On top of each drone motor, this part carries two folding propeller blades and drives them. Measured from the motor's flat top and the rotor's axis, it is centred by a shaft head 16 mm in diameter and 14 mm high, and held by four M4 screws at the corners of an 18 mm square; the blades fold about axes 36 mm to either side, where each root, 28 mm across and 10 mm thick, has a bore for a 10 mm pivot and its middle 12.6 mm up, with 2.6 mm of springs and shim under it, a 2 mm washer over it and a cap plate on top. At 3,250 rpm each blade pulls outward with about 2.9 kN; 900 hubs a year work in rain and dust.

The blade pull decides this part. I mill it from 7075-T6 plate with both pivots in one piece with the base, so no pressed pin can work loose. Pivots and centring bore are cut in one set-up, which keeps the blades equally far from the axis.

The base is 5 mm thick, 100 mm long and 28 mm wide, with a 36 mm square in the middle for the four screws. Each pivot is 10 mm thick and 14.6 mm tall, exactly springs, shim, root and washer, so the cap plate lands on its end and sets the friction.

The blade pulls 7.6 mm above the base. Even without help from the cap, 2.9 kN × 7.6 mm = 22 N m on 98 mm³ gives about 225 MPa at the pivot's root, less than half of the alloy's yield. The cap ties the pivots' upper ends together and so relieves the base too. An M5 thread, 10.5 mm deep in each pivot, holds the cap. Anodising protects it from weather.

CAD program (CadQuery, mm):

```python
"""Prop hub."""

import math
import cadquery as cq


def tan(degrees):
    return math.tan(math.radians(degrees))


def four(a, b):
    return [(a, b), (-a, b), (-a, -b), (a, -b)]


SIDES = (1, -1)
PITCH = {2: 0.4, 3: 0.5, 4: 0.7, 5: 0.8, 6: 1, 8: 1.25}
CLEAR = {2: 2.4, 3: 3.4, 4: 4.5, 5: 5.5, 6: 6.6, 8: 8.5}
BELL_TOP = 94
SHAFT_HEAD_D = 16
HUB_SCREWS, HUB_T, HUB_W, HUB_END_R, PIVOT_X, PIVOT_D = four(9, 9), 5, 36, 14, 36, 10
BLADE_ROOT_T = 10
NYLON_T = 2
SPRING_GAP, SHIM_T = 2.1, 0.5  # two disc springs, 2.7 high when free, press with about 580 N
SHIM_Z = BELL_TOP + HUB_T + SPRING_GAP
BLADE_Z = SHIM_Z + SHIM_T + BLADE_ROOT_T / 2
PIVOT_TOP = BLADE_Z + BLADE_ROOT_T / 2 + NYLON_T
PIVOT_THREAD = 10.5


def tap(d, mouths, depth):
    """Blind coarse threads, the core drilled three pitches deeper."""
    core, floor = (d - PITCH[d]) / 2, depth + 3 * PITCH[d]
    cutter = (
        cq.Workplane("XZ")
        .polyline([(0, 0), (d / 2, 0), (d / 2, -depth), (core, -depth), (core, -floor), (0, -floor - core * tan(20))])
        .close()
        .revolve(360, (0, 0, 0), (0, 1, 0))
    )
    return cq.Workplane("XY").newObject([cutter.translate(mouth).val() for mouth in mouths])


pivots = [(s * PIVOT_X, 0) for s in SIDES]

middle = cq.Workplane("XY").rect(HUB_W, HUB_W).extrude(HUB_T).edges("|Z").fillet(5)
part = (
    cq.Workplane("XY")
    .slot2D(2 * PIVOT_X + 2 * HUB_END_R, 2 * HUB_END_R)
    .extrude(HUB_T)
    .union(middle)
    .edges("|Z")
    .filter(lambda e: abs(abs(e.Center().y) - HUB_END_R) < 1e-3 and abs(e.Center().x) < HUB_W / 2)
    .fillet(3.5)
)

pins = (
    cq.Workplane("XY", origin=(0, 0, HUB_T))
    .pushPoints(pivots)
    .circle(PIVOT_D / 2)
    .extrude(PIVOT_TOP - BELL_TOP - HUB_T)
)
part = part.union(pins).faces(">Z").edges().chamfer(0.3)

part = (
    part.faces("<Z")
    .workplane(origin=(0, 0, 0))
    .hole(SHAFT_HEAD_D)
    .pushPoints(HUB_SCREWS)
    .hole(CLEAR[4])
)

for thread in tap(5, [(x, y, PIVOT_TOP - BELL_TOP) for x, y in pivots], PIVOT_THREAD).vals():
    part = part.cut(cq.Workplane(obj=thread))

result = part
```
